- Sits on a micro servo and tilts a camera head 70° each way, at the servo's own angle and speed.
- Mating gear: a toothed sector on the head, module 1, 20° pressure angle, pitch radius 21 mm, 3.5 mm wide, with teeth thinned by 0.1 mm. The axes are 42 mm apart. The sector's inner face is level with the horn's underside. At mid-travel one of its teeth points at the servo's axis, and the horn's bar lies square to the line between the axes.
- Servo horn: a flat bar with round ends, 10 × 5 × 2 mm, with an M2 thread in its centre. Its underside faces the servo, and the gear goes on from the other side.
- Torque 0.18 N m at most, 0.06 N m continuous.
- Room along the axis: 4 mm outward from the level of the horn's underside, screw head not counted.
- Dry air inside a sealed hull, no lubrication.
- 50 needed a year.

Equal angles at 42 mm between axes give 42 teeth of module 1. At full torque the teeth carry 0.18 / 0.021 = 8.6 N. On a 3.5 mm face that bends them with about 6 N/mm², which dry-running PA12 takes easily. Printing needs no cutter or mould.

The teeth are thinned by 0.1 mm, like the sector's. Together that makes 0.2 mm of backlash, enough for printed flanks, at the price of about 0.5° of play in the camera.

The horn sinks into a slot of 10.3 × 5.3 mm, 2 mm deep, so torque passes through the slot's sides and not through the screw. The 1.5 mm floor above it has a Ø2.4 hole for the M2 screw that keeps the gear on.

The slot leaves 0.15 mm on each side of the horn, so that the horn enters it as printed. Dry, that is too loose to hold the camera's angle: the horn's flats reach only 2.5 mm from the axis, so the gear can turn 3.4° each way on the horn, on top of the play in the teeth. The horn is therefore bedded in the slot with epoxy that fills this gap, even all round, with the screw tight while it sets and the screw's thread and the servo's spline kept clean. That leaves only the play in the teeth, and with the screw out, gear and horn come off the servo as one piece.

Six Ø8 holes on a 12 mm radius save weight. They leave 4 mm spokes and almost 4 mm of rim under the teeth.

The part in CadQuery (millimetres):

```python
"""Tilt gear."""

import math
import cadquery as cq

M2_CLEAR = 2.4
GEAR_W = 3.5
TEETH = 42
MODULE = 1
BACKLASH = 0.2
HORN_PLAY = 0.3  # filled with epoxy, in which the horn is bedded
HORN_LENGTH = 10
HORN_W = 5
HORN_T = 2


def gear_face(plane, first):
    """Involute teeth at 20 degrees; the first tooth stands at that angle."""
    pitch_r, step = TEETH * MODULE / 2, 360 / TEETH
    base_r, root_r, tip_r = pitch_r * math.cos(math.radians(20)), pitch_r - 1.25 * MODULE, pitch_r + MODULE
    unrolled = lambda r: math.tan(math.acos(min(base_r / r, 1))) - math.acos(min(base_r / r, 1))
    half = lambda r: math.degrees((math.pi * MODULE - BACKLASH) / 4 / pitch_r + unrolled(pitch_r) - unrolled(r))
    flank = lambda angle, side: [polar(r, angle + side * half(r)) for r in (root_r, pitch_r, tip_r)]
    outline = cq.Workplane(plane).moveTo(*flank(first, -1)[0])
    for k in range(TEETH):
        rising, falling = flank(first + k * step, -1), flank(first + k * step, 1)
        if k > 0:
            outline = outline.lineTo(*rising[0])
        outline = (
            outline.threePointArc(rising[1], rising[2])
            .lineTo(*falling[2])
            .threePointArc(falling[1], falling[0])
        )
    return outline.close()


def polar(r, angle):
    return r * math.cos(math.radians(angle)), r * math.sin(math.radians(angle))


horn = cq.Workplane("XY").slot2D(HORN_LENGTH + HORN_PLAY, HORN_W + HORN_PLAY).extrude(HORN_T)

result = (
    gear_face("XY", 180 / TEETH + 90)
    .extrude(GEAR_W)
    .cut(horn)
    .faces(">Z")
    .workplane(origin=(0, 0, 0))
    .hole(M2_CLEAR)
    .polarArray(12, 0, 360, 6)
    .hole(2 * 4)
)
```
